Front, steps, roof and rear of a vehicle's lift-off cover. Datum: x from the front face, y from the centreline, z from the floor.

1. The frame inside ends at x = 5.9 and 1294.1, z = 197.1. Between x = 217.9 and 1082.1 it rises to z = 283.1 and carries the roof: M4 at x = 225, 437.5, 650, 862.5, 1075, y = ±208.
2. Side sheets are welded on at y = ±223.1. Their lower corners are cut away up to z = 69, over 59 mm from each end.
3. Hatch 336 × 384, centre x = 429, M4 at ±159, ±182.
4. Step panels 173 × 404, centred 104.5 from each end, M4 at ±77.5, ±192.
5. Tow pin at x = 650: 33 mm wiper, six M5 on a 62 mm circle, M4 at ±28, ±112.
6. Front: 22 mm lamps at y = ±195, z = 157; sensor view y = ±40, z = 108 to 149; 9.5 mm gussets at y = ±72.2 up to z = 102.
7. Handle: M5 at x = 10, y = ±96. Front riser: M6 at y = ±94.5, z = 228.5 and 267.5.
8. Snap-in plugs for 22 mm holes: front at y = ±176, z = 107; roof at x = 241, y = 0 and ±180.
9. Lifted by hand; 30 a year.

One strip of 1.9 mm DC01, folded six times, makes all the surfaces between the two sides. Separate panels would need six more welds across the visible faces, and each would have to be ground before painting.

The roof rests on the frame at z = 283.1. Everywhere else the skin clears the frame by 4 mm, but it passes the gussets by only 1.5 mm a side. The welded cover drops on as long as the two weldments are less than that out of true there. The roof's ten holes at y = ±208 are 7 mm wide and give the frame's M4 screws the same 1.5 mm of play a side. Holes of 4.5 mm would give only 0.25 mm, and on a frame that is further out of true the screws would miss their threads. A 7.6 mm screw head doesn't cover such a hole when it sits off centre, so each of these screws gets a large M4 washer, 12 mm wide and 1 mm thick. Under the washer and the roof, an M4 × 8 screw still has 5.1 mm for the frame's thread. The tow pin's four M4 holes stay at 4.5 mm and place the cover. The skin ends at z = 50, and at z = 69 in the lower corners, where it meets the side sheets' cut-outs.

The hatch opening is 294 × 342 mm. That leaves a 21 mm rim under the hatch, where press-in nuts give the thin sheet proper threads. The step openings are cross-shaped and keep metal at the corners for the panels' nuts.

Slots 12.5 mm wide, open at the bottom, let the front wall slide down over the gussets. They end at z = 104.

Flat openings are laser-cut before folding. The handle's holes lie so close to the front fold that they are drilled afterwards, as are the holes for the press-in nuts.

CAD program (CadQuery, mm):

```python
"""Shell skin."""

import cadquery as cq

BOTH = (-1, 1)
SKIN = 1.9
PLATE = 9.53
BEND = 2
CLEAR = {3: 3.4, 4: 4.5, 5: 5.5, 6: 6.6, 8: 9}  # ISO 273 medium
CLINCH = {4: (5.4, 7.9, 2), 6: (8.7, 11, 4)}  # self-clinching nuts: hole, body and height
CLINCH_HOLE = CLINCH[4][0]
ROUND_HOLE = 22.3
LENGTH, WIDTH, TOP, SKIRT = 1300, 450, 285, 50
STEP_LENGTH, STEP_Z = 212, 203
MID = LENGTH / 2
INSIDE = WIDTH / 2 - SKIN
NOTCH_LENGTH, NOTCH_Z, NOTCH_R, NOTCH_LIP_R = 59, 69, 10, 4
EDGE_SCREWS = [(MID + k * 212.5, s * 208) for k in range(-2, 3) for s in BOTH]
EDGE_HOLE = 7  # leaves an M4 screw 1.5 a side, under a 12 mm washer
SPARE_HOLE = (EDGE_SCREWS[0][0], 0)
LAMPS = [(s * 195, 157) for s in BOTH]
FRONT_PLUGS = [(s * 176, 107) for s in BOTH]
CAP_X, CAP_Y = 241, 180
WINDOW_SIZE = (80, 41)
WINDOW_Z = 128.5
RING_Y = 94.5
RING_Z = 248
RING_SCREW_SPAN = 39
HATCH_X = 429
HATCH_SIZE = (336, 384)
HATCH_LAP = 21
HATCH_SCREWS = [(a * 159, b * 182) for a in BOTH for b in BOTH]
DECK_X = 104.5
DECK_SCREWS = [(a * 77.5, b * 192) for a in BOTH for b in BOTH]
DECK_OPENINGS = [(133, 392), (157, 360)]
LONG_SPAN = 192
LONG_X = 10
CHEEK_Y = 77
CHEEK_SLOT_Z = 104
PIN_X = MID
FLANGE_CIRCLE = 62
HEAD_SCREWS = [(a * 28, b * 112) for a in BOTH for b in BOTH]
WIPER = (33, 3)
DEPTH = 2 * SKIN


def stepped(inset, bottom, step, top):
    """The side outline of the body, from the foot of the front face over the top to the rear."""
    half = [(inset, bottom), (inset, step), (STEP_LENGTH + inset, step), (STEP_LENGTH + inset, top)]
    return half + [(LENGTH - x, z) for x, z in half[::-1]]


def at(corners):
    """Picks the edges across the sheet that run through these corners of its section."""
    spots = [cq.Vector(x, 0, z) for x, z in corners]
    return lambda e: any((e.Center() - p).Length < 0.01 for p in spots)


# Folded sheet: the bends at 2 and 5 turn the other way
outer = stepped(0, SKIRT, STEP_Z, TOP)
inner = stepped(SKIN, SKIRT, STEP_Z - SKIN, TOP - SKIN)
insides = [outer[i] if i in (2, 5) else inner[i] for i in range(1, 7)]
outsides = [inner[i] if i in (2, 5) else outer[i] for i in range(1, 7)]
body = (
    cq.Workplane("XZ")
    .polyline(outer + inner[::-1])
    .close()
    .extrude(INSIDE, both=True)
    .edges("|Y")
    .filter(at(insides))
    .fillet(BEND)
    .edges("|Y")
    .filter(at(outsides))
    .fillet(BEND + SKIN)
)

# The cut-outs at both lower corners of the front and rear walls
notch_y = WIDTH / 2 - NOTCH_LENGTH
notch = (
    cq.Workplane("YZ")
    .moveTo(notch_y - 2 * NOTCH_LIP_R, SKIRT)
    .lineTo(notch_y - NOTCH_LIP_R, SKIRT)
    .tangentArcPoint((NOTCH_LIP_R, NOTCH_LIP_R))
    .lineTo(notch_y, NOTCH_Z - NOTCH_R)
    .tangentArcPoint((NOTCH_R, NOTCH_R))
    .lineTo(WIDTH / 2 + 1, NOTCH_Z)
    .lineTo(WIDTH / 2 + 1, SKIRT - 1)
    .lineTo(notch_y - 2 * NOTCH_LIP_R, SKIRT - 1)
    .close()
    .extrude(LENGTH)
)
body = body.cut(notch).cut(notch.mirror("XZ"))

# Front face
cheek_slots = (
    cq.Workplane("YZ")
    .pushPoints([(s * (CHEEK_Y - PLATE / 2), SKIRT) for s in BOTH])
    .rect(PLATE + 3, 2 * (CHEEK_SLOT_Z - SKIRT))  # straddles the gussets
    .extrude(DEPTH)
    .edges("|X")
    .fillet(2)
)
body = (
    body.cut(cheek_slots)
    .copyWorkplane(cq.Workplane("YZ"))
    .pushPoints(LAMPS + FRONT_PLUGS)
    .circle(ROUND_HOLE / 2)
    .cutBlind(DEPTH)
    .copyWorkplane(cq.Workplane("YZ"))
    .center(0, WINDOW_Z)
    .rect(*WINDOW_SIZE)
    .cutBlind(DEPTH)
)

# Steps
for x in (DECK_X, LENGTH - DECK_X):
    deck = cq.Workplane("XY", origin=(x, 0, STEP_Z))
    for size in DECK_OPENINGS:
        body = body.cut(deck.rect(*size).extrude(DEPTH, both=True).edges("|Z").fillet(4))
    body = body.copyWorkplane(deck).pushPoints(DECK_SCREWS).hole(CLINCH_HOLE, DEPTH)
body = (
    body.copyWorkplane(cq.Workplane("XY", origin=(0, 0, STEP_Z)))
    .pushPoints([(LONG_X, s * LONG_SPAN / 2) for s in BOTH])
    .hole(CLEAR[5], DEPTH)
)

# Riser: the middle pair of holes is spare
body = (
    body.copyWorkplane(cq.Workplane("YZ", origin=(STEP_LENGTH, 0, 0)))
    .pushPoints([(y, RING_Z + s * RING_SCREW_SPAN / 2) for y in (-RING_Y, 0, RING_Y) for s in BOTH])
    .circle(CLEAR[6] / 2)
    .cutBlind(DEPTH)
)

# Top
top = cq.Workplane("XY", origin=(0, 0, TOP))
pin = cq.Workplane("XY", origin=(PIN_X, 0, TOP))
hatch = (
    cq.Workplane("XY", origin=(HATCH_X, 0, TOP))
    .rect(*(v - 2 * HATCH_LAP for v in HATCH_SIZE))
    .extrude(DEPTH, both=True)
    .edges("|Z")
    .fillet(10)
)
result = (
    body.cut(hatch)
    .copyWorkplane(top)
    .pushPoints([(HATCH_X + x, y) for x, y in HATCH_SCREWS])
    .hole(CLINCH_HOLE, DEPTH)
    .copyWorkplane(top)
    .pushPoints([(CAP_X, y) for y in (-CAP_Y, 0, CAP_Y)])
    .hole(ROUND_HOLE, DEPTH)
    .copyWorkplane(top)
    .pushPoints(EDGE_SCREWS)
    .hole(EDGE_HOLE, DEPTH)
    .copyWorkplane(top)
    .pushPoints([SPARE_HOLE, *((PIN_X + x, y) for x, y in HEAD_SCREWS)])  # the tow pin's screws place the cover
    .hole(CLEAR[4], DEPTH)
    .copyWorkplane(pin)
    .polarArray(FLANGE_CIRCLE / 2, 30, 360, 6)
    .hole(CLEAR[5], DEPTH)
    .copyWorkplane(pin)
    .pushPoints([(0, 0)])
    .hole(WIPER[0] + 0.4, DEPTH)
)
```
